A frame is wanted round the touchscreen of a vending kiosk, to cover the edge of the glass and glow softly along both sides.

Datum: centre of the glass, on the door's front face.

- The glass is 396 × 596 mm with 28 mm corner radii, and stands 14 mm proud of the door.
- Light strips 400 mm long, 6 mm wide and 2 mm high are stuck upright on the door at x ±206.5 mm, centred on the glass.
- The door is 1.5 mm steel, with 4.5 mm clearance holes at x ±206.5, z ±230 mm, reached from behind. The strips' leads come through 5.5 mm holes at x ±206.5, z −200 mm, which must stay open. Nothing may show or come loose from the front.
- The public leans on it and wipes it daily. Indoors.
- 300 a year; no mould may be bought.

It has to pass light and hide the strips, so it is opal acrylic, routed in one piece from plate. Four glued bars would waste less plate, but their joints would show as soon as the lamps are on.

The window is 397 × 597 mm, 0.5 mm clear of the glass all round. At 16 mm thick, the frame stands 2 mm proud of the glass and takes knocks first. Its outer front edge has a 5 mm radius for the hands that lean on it. The inner front edge has a 1 mm radius, because fingers that slide off the glass run into it, and the router would leave it sharp.

The sides are 16 mm wide, so the strips lie along their middle. Each has a groove 8 mm wide, 420 mm long and 4 mm deep in the back, which leaves 12 mm of opal in front to spread the light.

Four M4 holes, 12 mm deep, are tapped from the back above and below the grooves, so no screw shows.

CAD program (FreeCAD, mm):

```python
"""Screen surround."""

import FreeCAD as App
import Part
from FreeCAD import Vector


def grid(us, vs):
    return [(u, v) for u in us for v in vs]


def around(centre, half):
    return (centre - half, centre + half)


Y = Vector(0, 1, 0)
SCREEN = (29, 1223)
GLASS_W = 396
GLASS_H = 596
GLASS_R = 28
SURROUND, SURROUND_T, SURROUND_ROUND, SURROUND_PLAY = 16, 16, 5, 0.5
SURROUND_XS = around(0, GLASS_W / 2 + SURROUND_PLAY + SURROUND / 2)
GLOW_W, GLOW_L, GLOW_DEEP = 8, 420, 4  # grooves for its LED strips
SURROUND_SCREWS = grid([SCREEN[0] + x for x in SURROUND_XS], around(SCREEN[1], 230))


def panel(width, height, radius):
    """A centred plate with rounded corners, as thick as the surround."""
    box = Part.makeBox(width, SURROUND_T, height, Vector(-width / 2, -SURROUND_T, -height / 2))
    return box.makeFillet(radius, [e for e in box.Edges if e.BoundBox.YLength > SURROUND_T / 2])


def groove(x):
    """A round-ended groove along Z, open at the back."""
    r, half, y = GLOW_W / 2, (GLOW_L - GLOW_W) / 2, -GLOW_DEEP
    a, b = Vector(x - r, y, -half), Vector(x + r, y, -half)
    c, d = Vector(x + r, y, half), Vector(x - r, y, half)
    wire = Part.Wire([
        Part.Arc(a, Vector(x, y, -half - r), b).toShape(),
        Part.LineSegment(b, c).toShape(),
        Part.Arc(c, Vector(x, y, half + r), d).toShape(),
        Part.LineSegment(d, a).toShape(),
    ])
    return Part.Face(wire).extrude(Y * GLOW_DEEP)


def front(shape):
    return min(shape.Faces, key=lambda f: f.CenterOfMass.y)


inside = (GLASS_W + 2 * SURROUND_PLAY, GLASS_H + 2 * SURROUND_PLAY, GLASS_R + SURROUND_PLAY)
surround = panel(inside[0] + 2 * SURROUND, inside[1] + 2 * SURROUND, inside[2] + SURROUND)
surround = surround.makeFillet(SURROUND_ROUND, front(surround).Edges)
surround = surround.cut(panel(*inside))
opening = min(front(surround).Wires, key=lambda w: w.Length)
surround = surround.makeFillet(1, opening.Edges)  # fingers slide off the glass onto this edge
holes = [Part.makeCylinder(4 / 2, 12, Vector(x - SCREEN[0], -12, z - SCREEN[1]), Y) for x, z in SURROUND_SCREWS]
surround = surround.cut(holes + [groove(x) for x in SURROUND_XS])

result = surround.removeSplitter()
Part.show(result)
```
